A prosthetic thumb swings 105° on this pin, and the thumb's tendon has to cross the same axis without changing length.

Measure down from the closed floor of the palm's upper bore. The upper cheek carries the pin from 0 to 4.75 mm and the lower one from 22.25 to 26, both at 5.06 mm bore. Below that the hole widens to 5.6 mm and is the only way in or out. Between the cheeks, the thumb's nylon root block has a 4.92 mm bore from 5 to 22 mm and must turn with the pin.

The 0.8 mm tendon crosses at 14 mm. It arrives square to the pin, from 60° on one side of the block's channel to 45° on the other, and leaves tilted 21° upward. When the thumb is pried open it pulls about 120 N, and each cheek then carries up to 140 N. Sweat reaches the pin. It must be removable for service. Quantity: 100 a year.

If the tendon passes exactly through the axis, swinging the thumb only turns it on the spot. So the pin has an eye across its middle, 12 mm from the lower end. The throat is 1 mm wide and rounded to a 2 mm radius on both sides, which lets the cord turn without meeting an edge. Lying on that rounding, the cord leaves the axis a little: turned 60°, its way is about 0.4 mm longer than straight through, or 3° at the thumb's joint. The need for an unchanged length is missed by that much, so the tendon must be tied with the thumb at that end of its swing; elsewhere it is then a little slack, which the motor winds in.

Fully turned, the cord also covers 65° of the rounding. Carried on to the pin's surface, the 2 mm radius would end in a sharp rim after 66°, and an eye 2° out of line would put the cord on that rim. So after 63° the rounding tightens to a lip of 0.2 mm radius, which turns on to 90° before it meets the surface. The cord bends over this lip by 2°, or by 8° with the eye 5° out of line, and meets no edge. The lip is polished before the pin is used.

The pin is 5 mm in diameter and 26 mm long: 0.08 mm of press in the nylon block, 0.06 mm of play in the cheeks. At the block's face 140 N acts 2.6 mm out, which is 30 MPa in bending. The eye is the weakest section, with an estimated 100 MPa, still under half the steel's yield. The shorter cheek sees about 8 MPa.

The eye must line up with the block's channel, so the lower end has a slot 1 mm wide and 0.6 deep for a screwdriver. An M2 thread in the same end takes a screw to pull the pin out. Both ends are chamfered 0.3 mm.

Stainless 303 turns well, but its sulphides start pits in salty sweat, which stays in the narrow gaps round the pin. So the pin is to be made of stainless 316, which turns more slowly but resists sweat; at a yield of 205 MPa the eye still stays just under half. The eye and slot are milled afterwards.

CAD program (CadQuery, mm):

```python
"""Swing pin.

Z = 0 is the pin's lower end, 26 mm below the floor of the palm's upper bore, and Z points up to that floor.
SWING_PIN_FROM and THUMB_TENDON_Z are heights from a level 5 mm below the floor, at the root block's upper end.
"""

import math

import cadquery as cq

SWING_PIN = (5, 26)
SWING_PIN_FROM = -21
SWING_THREAD, SWING_SLOT, SWING_CHAMFER = (2, 4.5), (1, 0.6), 0.3  # an M2 screw draws it out; the slot turns its eye into line
SWING_EYE, SWING_EYE_R = 1, 2  # the tendon crosses the axis in this rounded eye, so that the swing changes its way by only 0.4
SWING_EYE_LIP = (63, 0.2)  # after so many degrees the rounding tightens to this radius and turns on to 90, so that the cord meets no sharp rim; polished
THUMB_TENDON_Z = -9

rim = SWING_EYE / 2 + SWING_EYE_R
turn = math.radians(SWING_EYE_LIP[0])
middle = (turn + math.pi / 2) / 2
lip_r = SWING_EYE_LIP[1]
lip_x = (SWING_EYE_R - lip_r) * math.sin(turn)
lip_y = rim - (SWING_EYE_R - lip_r) * math.cos(turn)
arc_end = (SWING_EYE_R * math.sin(turn), rim - SWING_EYE_R * math.cos(turn))
lip_middle = (lip_x + lip_r * math.sin(middle), lip_y - lip_r * math.cos(middle))
lip_end = (lip_x + lip_r, lip_y)

eye = (
    cq.Workplane("XY", origin=(0, 0, THUMB_TENDON_Z - SWING_PIN_FROM))
    .moveTo(-SWING_PIN[0], 0)
    .lineTo(SWING_PIN[0], 0)
    .lineTo(SWING_PIN[0], rim)
    .lineTo(lip_end[0], rim)
    .lineTo(*lip_end)
    .threePointArc(lip_middle, arc_end)
    .threePointArc((0, SWING_EYE / 2), (-arc_end[0], arc_end[1]))
    .threePointArc((-lip_middle[0], lip_middle[1]), (-lip_end[0], lip_end[1]))
    .lineTo(-lip_end[0], rim)
    .lineTo(-SWING_PIN[0], rim)
    .close()
    .revolve(360, (0, 0), (1, 0))
)

pin = (
    cq.Workplane("XY")
    .circle(SWING_PIN[0] / 2)
    .extrude(SWING_PIN[1])
    .faces("<Z or >Z")
    .edges()
    .chamfer(SWING_CHAMFER)
    .cut(cq.Workplane("XY").circle(SWING_THREAD[0] / 2).extrude(SWING_THREAD[1]))
    .cut(cq.Workplane("XY").box(2 * SWING_PIN[0], *SWING_SLOT, centered=(True, True, False)))
    .cut(eye)
)

result = pin
```
